- Carries two sensor fingers over the top of a load port's door, so that their light beam can count wafers.
- Datum: the tilt axis, which the door shares, and the machine's middle plane.
- Stands on two arms, 14 wide and 15.88 deep, at ±65 mm, tops 211 mm above the axis; one M5 screw in each, 1 mm forward.
- The door, 384 mm wide and from 233 to 588 mm up, must swing through it. So must the door's arm, 80 mm wide, in the middle below.
- Outside, it works in a recess 410 mm wide that ends 600 mm up.
- Fingers, 16 mm wide, hang at ±110 mm from a seat 591.5 mm up; two M3 countersunk screws each, 9 mm apart across the machine and 2 mm forward of the axis.
- Two Ø1.2 screened leads, bend radius 8 mm, run from grooves in the arms' rear faces, at ±62 mm, to the fingers.
- It tilts 4.2° in wafers' air; light weight helps. 400 a year.

Only 13 mm is free on each side between door and recess, and 12 mm above the door. That makes it a slim hoop: side bars 8 mm wide, with 2 mm to the door and 3 mm to the recess, and a top bar 7 mm high. The depth of 15.88 mm matches the arms and gives stiffness in the direction of tilt.

The sill is 12 mm high, enough for the M5 screws, but it is cut away over the middle 116 mm so that the door's arm can pass. The hoop stays one piece through its sides and top.

I cut it from a single plate of 6061: laser-cut with stock, then milled to size. Bars screwed together would need room at the corners that is not there. It weighs about 0.5 kg.

The leads lie in a groove 3.5 mm wide and deep in the rear face. It follows the hoop with corners of 8 mm mean radius and widens above each finger, so the lead can turn down without a kink.

The model, in CadQuery:

```python
"""Mapping frame."""

import cadquery as cq

SIDES = (-1, 1)
CLEARANCE = {2: 2.4, 2.5: 2.9, 3: 3.4, 4: 4.5, 5: 5.5, 6: 6.6, 8: 9}


def row(count, pitch, middle=0):
    return [middle + (k - (count - 1) / 2) * pitch for k in range(count)]


MAPPER_T = 15.88
MAPPER_JOINT = 211
MAPPER_TOP = 598.5
MAPPER_HALF = 202
MAPPER_SIDE = 8
MAPPER_SILL = 12
MAPPER_BAR = 7
MAPPER_ARM_Y = 65
MAPPER_ARM_W = 14
GROOVE = 3.5
MAPPER_SCREW = 5
FINGERS = row(2, 220)  # their middles, across the machine
FINGER_W = 16
BEAM_LEAD_R = 8
FINGER_SCREW = 3


def span(size, middle=0):
    return (middle - size / 2, middle + size / 2)


def block(x, y, z, radius=0):
    """The block between the two values of x, y and z, its edges along x rounded."""
    middle = tuple(sum(s) / 2 for s in (x, y, z))
    body = cq.Workplane("XY", origin=middle).box(*[abs(s[1] - s[0]) for s in (x, y, z)])
    return body.edges("|X").fillet(radius) if radius else body


inner_end, groove_in = MAPPER_ARM_Y - MAPPER_ARM_W / 2, 1.75
thickness = span(MAPPER_T)
hoop = (
    block(thickness, span(2 * MAPPER_HALF), (MAPPER_JOINT, MAPPER_TOP))
    .cut(block(thickness, span(2 * (MAPPER_HALF - MAPPER_SIDE)), (MAPPER_JOINT + MAPPER_SILL, MAPPER_TOP - MAPPER_BAR), 3.5))
    .cut(block(thickness, span(2 * inner_end), span(3 * MAPPER_SILL, MAPPER_JOINT)))
)

# groove for the sensor leads
depth = (-MAPPER_T / 2, -MAPPER_T / 2 + GROOVE)
outer, inner = [
    block(depth, span(2 * (MAPPER_HALF - inset)), (MAPPER_JOINT + inset + 2, MAPPER_TOP - inset), radius)
    for inset, radius in ((groove_in, BEAM_LEAD_R + GROOVE / 2), (groove_in + GROOVE, BEAM_LEAD_R - GROOVE / 2))
]
groove = outer.cut(inner)
for side in SIDES:
    groove = groove.union(block(depth, (side * inner_end, side * (MAPPER_ARM_Y + 4)), span(2 * GROOVE + 4, MAPPER_JOINT)))
for finger in FINGERS:
    groove = groove.union(
        block(depth, span(FINGER_W + 2 * BEAM_LEAD_R, finger), (MAPPER_TOP - MAPPER_BAR - GROOVE, MAPPER_TOP - groove_in - 1))
    )
hoop = hoop.cut(groove)

# screws of the arms
hoop = (
    hoop.copyWorkplane(cq.Workplane("XY", origin=(0, 0, MAPPER_JOINT + MAPPER_SILL)))
    .pushPoints([(1, side * MAPPER_ARM_Y) for side in SIDES])
    .hole(CLEARANCE[MAPPER_SCREW], MAPPER_SILL)
)

# countersunk screws of the fingers
hoop = (
    hoop.copyWorkplane(cq.Workplane("XY", origin=(0, 0, MAPPER_TOP)))
    .pushPoints([(2, y) for finger in FINGERS for y in row(2, 9, finger)])
    .cskHole(CLEARANCE[FINGER_SCREW], 2.24 * FINGER_SCREW, 90, MAPPER_BAR)
)

result = hoop
```
